A drone's battery current arrives at one connector post per pole and must be shared among four motor controllers; this part does that for one pole. The post, 15.5 mm across, stands on its middle and is held by an M6 screw from above. Two M6 bolts, 30 mm to either side of that middle, each carry two ring lugs of 10 mm² leads, one above and one below. The other pole's part lies parallel, 28 mm away between centres, with a 7.6 mm insulating wall between them. The current is 235 A in hover and 560 A for a few seconds, half of it to each side. It sits in a drained box that may be damp. We need 400 a year.

This is a flat conductor with three holes, so I laser-cut it from 3.04 mm copper, tumble off the burrs and tin it against damp.

It is 20 mm wide, which seats the whole 15.5 mm post and stays within the 20.4 mm that the insulating wall leaves. The M6 screw needs a thread that thin copper can't give, so the middle hole is 8.7 mm, for a pressed-in clinch nut. That is the narrowest section: (20 − 8.7) × 3.04 = 34 mm². Half the hover current, 118 A, makes 3.4 A/mm² there, and the short peak makes 8 A/mm².

The lug holes are 6.6 mm, for M6. The bar runs 9 mm past them, to a length of 78 mm, and its corners are rounded to 4 mm.

The model, in build123d:

```python
"""Bus bar."""

from collections import namedtuple
from build123d import *

SIDES = (1, -1)
PLATE_T = 2.66
BUS_L = 78
BUS_W = 20
BUS_T = 3.04
BUS_BOLT_X = 30
CLINCH_NUT = (8.7, 0.9, 11, 4)  # M6: its shank, across and long, and its body
PITCH = {3: 0.5, 4: 0.7, 5: 0.8, 6: 1, 8: 1.25, 10: 1, 12: 1.5}
CLEAR = {3: 3.4, 4: 4.5, 5: 5.5, 6: 6.6, 8: 9}
DOWN = (0, 0, -1)
ON = (Align.CENTER, Align.CENTER, Align.MIN)
Drilling = namedtuple("Drilling", "at way d deep kind blind")


def plain(d, at, way, deep, blind=False):
    return Drilling(Vector(at), Vector(way).normalized(), d, deep, "plain", blind)


def drill(holes):
    """Cuts holes into the part being built. A blind thread has three pitches of core hole below it."""
    for hole in holes:
        with Locations(Plane(hole.at, z_dir=hole.way)):
            Cylinder(hole.d / 2, hole.deep, align=ON, mode=Mode.SUBTRACT)
            if hole.kind == "tapped" and hole.blind:
                Cylinder(core_drill(hole.d) / 2, hole.deep + 3 * PITCH[hole.d], align=ON, mode=Mode.SUBTRACT)


def core_drill(d):
    return round(d - PITCH[d] + 0.01, 1)


def through(d, places, thick=PLATE_T):
    return [plain(d, (x, y, thick), DOWN, thick) for x, y in places]


LUG_BOLT_HOLES = through(CLEAR[6], [(side * BUS_BOLT_X, 0) for side in SIDES], BUS_T)

with BuildPart() as bar:
    with BuildSketch():
        RectangleRounded(BUS_L, BUS_W, 4)
    extrude(amount=BUS_T)
    drill(LUG_BOLT_HOLES + through(CLINCH_NUT[0], [(0, 0)], BUS_T))

result = bar.part
```
